This is the operator's face of a two-station bench machine, 710 mm wide, welded to a base whose sides rise upright from 12 to 38 mm above the bench and then lean back 32° to a deck 176 mm high; at each end the base's top corner is bevelled, 25 mm in and 20 mm down. It carries a touch panel (body 200 × 146, cut-out 192 × 138 mm), five push buttons with 25 mm heads and an emergency stop with a 40 mm head, all for 22.3 mm holes, with each station's start button on its own side. Behind its foot, 8 mm back and 26 mm above the bench, sit sockets and a mains switch that hands must reach, spanning 186 to 262 mm either side of the middle; fingers press it, a palm strikes the stop, and the yearly need is 300.

One sheet of 1.9 mm DC01, laser-cut and bent once by 32°, gives both the upright foot and the sloping face. Every opening is cut in the flat, so no machining follows.

The slope is 138 / cos 32° = 163 mm long. The touch panel's cut-out takes 138 mm of it and starts 10 mm above the bend, which keeps its edge on flat metal. It sits in the middle, between the stations.

Buttons and stop share one line, 104 mm up the slope and 53 mm apart. Between the stop's head and the next button 20 mm remain, room for a finger. The stop is at the right end, where a palm finds it.

Two notches, 116 mm wide at the foot and 88 mm at the top, open the way to the sockets. They run 3 mm past the bend. The top corners are cut to the base's bevel.

The model, in CadQuery:

```python
"""Front panel."""

import math
import cadquery as cq

SIDES = (-1, 1)
SHEET = 1.9


def sin(degrees):
    return math.sin(math.radians(degrees))


def cos(degrees):
    return math.cos(math.radians(degrees))


def tan(degrees):
    return math.tan(math.radians(degrees))


BASE_HALF = 355
CORE = 330
FLOOR_Z, SKIRT_Z, DECK_Z, SLOPE, CHEEK_DROP = 12, 38, 176, 32, 20
SLOPE_L = (DECK_Z - SKIRT_Z) / cos(SLOPE)
FASCIA = cq.Plane(origin=(0, 0, SKIRT_Z), xDir=(1, 0, 0), normal=(0, -cos(SLOPE), sin(SLOPE)))
PORT_Y = 8
NOTCH_X, NOTCH_FOOT, NOTCH_TOP, NOTCH_Z = 224, 58, 44, 41
HMI_CUT = (192, 138)
HMI_UP = 79
BUTTON_UP, ESTOP_X, BUTTON_HOLE = 104, 282, 22.3  # 22 mm devices
BUTTONS = [(-282, "left start", "Green"), (-229, "stop", "Red"), (-176, "reset", "Yellow"), (176, "repeat", "Blue"), (229, "right start", "Green")]


def slope_y(z):
    """Where the base's sloping front lies at this height."""
    return (z - SKIRT_Z) * tan(SLOPE)


# Folded sheet: sloping fascia and upright skirt
bend_z = SKIRT_Z - SHEET * tan(SLOPE / 2)  # inside corner of the bend
panel = (
    cq.Workplane("YZ")
    .polyline([
        (slope_y(DECK_Z), DECK_Z),
        (0, SKIRT_Z),
        (0, FLOOR_Z),
        (SHEET, FLOOR_Z),
        (SHEET, bend_z),
        (slope_y(DECK_Z) + SHEET * cos(SLOPE), DECK_Z - SHEET * sin(SLOPE)),
    ])
    .close()
    .extrude(BASE_HALF, both=True)
)
panel = panel.edges(cq.selectors.NearestToPointSelector((0, 0, SKIRT_Z))).fillet(2 * SHEET)
panel = panel.edges(cq.selectors.NearestToPointSelector((0, SHEET, bend_z))).fillet(SHEET)

# HMI window and button holes
panel = panel.cut(
    cq.Workplane(FASCIA)
    .moveTo(0, HMI_UP)
    .rect(*HMI_CUT)
    .extrude(-SHEET)
)
panel = panel.cut(
    cq.Workplane(FASCIA)
    .pushPoints([(x, BUTTON_UP) for x, _, _ in BUTTONS] + [(ESTOP_X, BUTTON_UP)])
    .circle(BUTTON_HOLE / 2)
    .extrude(-SHEET)
)

for side in SIDES:
    # Sloping top corner
    panel = panel.cut(
        cq.Workplane(FASCIA)
        .polyline([
            (side * CORE, SLOPE_L),
            (side * BASE_HALF, SLOPE_L),
            (side * BASE_HALF, SLOPE_L - CHEEK_DROP / cos(SLOPE)),
        ])
        .close()
        .extrude(-SHEET)
    )
    x = side * NOTCH_X
    panel = panel.cut(
        cq.Workplane("XZ")
        .polyline([
            (x - NOTCH_FOOT, FLOOR_Z),
            (x + NOTCH_FOOT, FLOOR_Z),
            (x + NOTCH_TOP, SKIRT_Z),
            (x - NOTCH_TOP, SKIRT_Z),
        ])
        .close()
        .extrude(-PORT_Y)
    )
    # the notch runs through the bend
    panel = panel.cut(
        cq.Workplane(FASCIA)
        .moveTo(x, (NOTCH_Z - SKIRT_Z - 1) / 2)
        .rect(2 * NOTCH_TOP, NOTCH_Z - SKIRT_Z + 1)
        .extrude(-2 * SHEET)
    )

result = panel
```
